Design the piece that holds motor, bracket and pump on one axis in a robot-mounted dispenser. It also seats two bearings. The rotor's air gap is only 0.075 mm, so its centring governs.

Take the bracket's pump-side face as zero, positive toward the motor.
- **Bracket:** 10 mm thick; 22 mm bore up to +4.5, wider above.
- **Stator:** 22 mm bore from +10; enter it by 1 mm.
- **Pump body:** 26 mm recess, from 0 to -2.15.
- **Motor bearing 625** (5 x 16 x 5): from +5.5 to +10.5.
- **Thrust bearing 6800** (10 x 19 x 5): from -1 to +4. It takes up to 450 N toward the motor and must not locate the shaft sideways.

The two inner rings turn at up to 300 rpm and must touch nothing fixed. Yearly need: 300.

Centring within a 0.075 mm gap calls for spigot and motor bearing seat to be turned in one chucking. The piece is 6061-T6 bar, anodised. The spigot is 21.98 mm h6 and 11 mm long, so it passes the bracket and enters the stator by 1 mm. The 16 mm H7 seat is held within 0.02 mm of it.

A flange 25.96 mm across and 2 mm thick centres the pump. It lies under the bracket, so the auger's thrust presses it home and does not rely on the bond. The thinnest wall in that path, round the thrust bearing, is 1.34 mm: 450 / 87 = 5 MPa.

The thrust bearing sits in a 19.3 mm bore, with 0.15 mm free all round, and backs on to a shoulder. A 16.5 mm relief keeps its inner ring clear. A 13 mm hole between the two seats does the same for the motor bearing.

The model, in CadQuery:

```python
"""Bearing spacer. Centres pump body, bracket and stator on each other, seats the motor's front bearing and backs the thrust bearing."""

import cadquery as cq

EDGE = 0.3  # broken edges
SLIP = 0.04  # comes off the flange, so that it goes into the pump body by hand
BRACKET_T = 10
PILOT_D, PILOT_H = 22, 1  # the stator's bore, and how far the spigot enters it
SHIELD_SPIGOT_D = PILOT_D - 0.02  # a close fit: this spigot and its like at the motor's far end alone centre the rotor in its air gap
BEARING_D, BEARING_W, BEARING_SINK = 16, 5, 0.5  # 625
THRUST_D = 19
THRUST_DEPTH = 1
THRUST_ROOM_D, THRUST_ABUTMENT_D = THRUST_D + 0.3, 16.5  # its outer ring is free all round, so that it takes thrust alone
ABUTMENT_D = 13
SPACER_FLANGE_D, SPACER_FLANGE_H = 26, 2
SPACER_SEAT = BEARING_SINK + BEARING_W
THRUST_SEAT = SPACER_FLANGE_H - THRUST_DEPTH + BEARING_W

top, flange = BRACKET_T + PILOT_H, SPACER_FLANGE_D - SLIP
spacer = (
    cq.Workplane("XY")
    .circle(SHIELD_SPIGOT_D / 2)
    .extrude(top)
    .faces("<Z")
    .workplane()
    .circle(flange / 2)
    .extrude(SPACER_FLANGE_H)
    .faces("<Z or >Z")
    .edges()
    .chamfer(EDGE)
)
spacer = (
    spacer.faces(">Z")
    .workplane()
    .cskHole(BEARING_D, BEARING_D + 2 * EDGE, 90, depth=SPACER_SEAT)
    .faces("<Z")
    .workplane()
    .cskHole(THRUST_ROOM_D, THRUST_ROOM_D + 2 * EDGE, 90, depth=THRUST_SEAT)
    .faces("<Z")
    .workplane()
    .cboreHole(ABUTMENT_D, THRUST_ABUTMENT_D, THRUST_SEAT + BEARING_SINK)
)

result = spacer
```
